- Job: seat the removable rear foot of a cross trainer on the welded frame, so that the owner can bolt it on.
- Foot: round tube, 50 mm outside and 470 mm long, lying crosswise. Its axis is the datum.
- Bolts: two M8 through the foot, 73 mm either side of the centre line, pointing forward and 30 degrees upward. Their nuts and 16 mm washers sit on this part.
- Frame: a flat member 100 mm wide, centred, running forward with its underside 7 mm above the datum. Its end will be notched to suit this part, which is fixed to it for good.
- Load: up to 790 N down, 160 mm off centre, changing sides with each stride.
- Floor level, indoors; 30,000 needed a year.

A rider on one side rocks the foot with 790 x 0.16 = 126 N m. If the two bolts, 146 mm apart, took that alone, it would be about 870 N each, which is little for M8. The downward load goes straight from the cradle into the tube.

The part is 3 mm S235 strip, blanked, rolled to a 25 mm inner radius and drilled. It wraps 130 degrees of the tube. That is less than half a turn, so the foot goes straight in along the bolts. The arc is centred on the bolt direction, so both nuts sit square.

At 180 mm long it reaches 17 mm past the middle of each hole. Between the frame member and each washer there is 15 mm for a socket. The 9 mm holes give the M8 bolts some play. The blank is tumbled to take off its burrs, then welded and powder coated with the frame.

The part in FreeCAD (millimetres):

```python
"""Saddle. X is the foot's axis; +Y is the way the bolts point, 30 degrees up from forward."""

import FreeCAD as App
import Part
from FreeCAD import Vector

TUBE = 50
PLATE = 3
SADDLE = 180
SADDLE_ARC = 130
SADDLE_BOLTS = 146

profile = Part.Face(Part.makePolygon([
    Vector(-SADDLE / 2, TUBE / 2, 0),
    Vector(SADDLE / 2, TUBE / 2, 0),
    Vector(SADDLE / 2, TUBE / 2 + PLATE, 0),
    Vector(-SADDLE / 2, TUBE / 2 + PLATE, 0),
    Vector(-SADDLE / 2, TUBE / 2, 0),
]))
saddle = profile.revolve(Vector(0, 0, 0), Vector(1, 0, 0), SADDLE_ARC)
saddle.rotate(Vector(0, 0, 0), Vector(1, 0, 0), -SADDLE_ARC / 2)

holes = [
    Part.makeCylinder(9 / 2, PLATE + 4, Vector(x, TUBE / 2 - 2, 0), Vector(0, 1, 0))
    for x in (-SADDLE_BOLTS / 2, SADDLE_BOLTS / 2)
]

result = saddle.cut(holes)
Part.show(result)
```
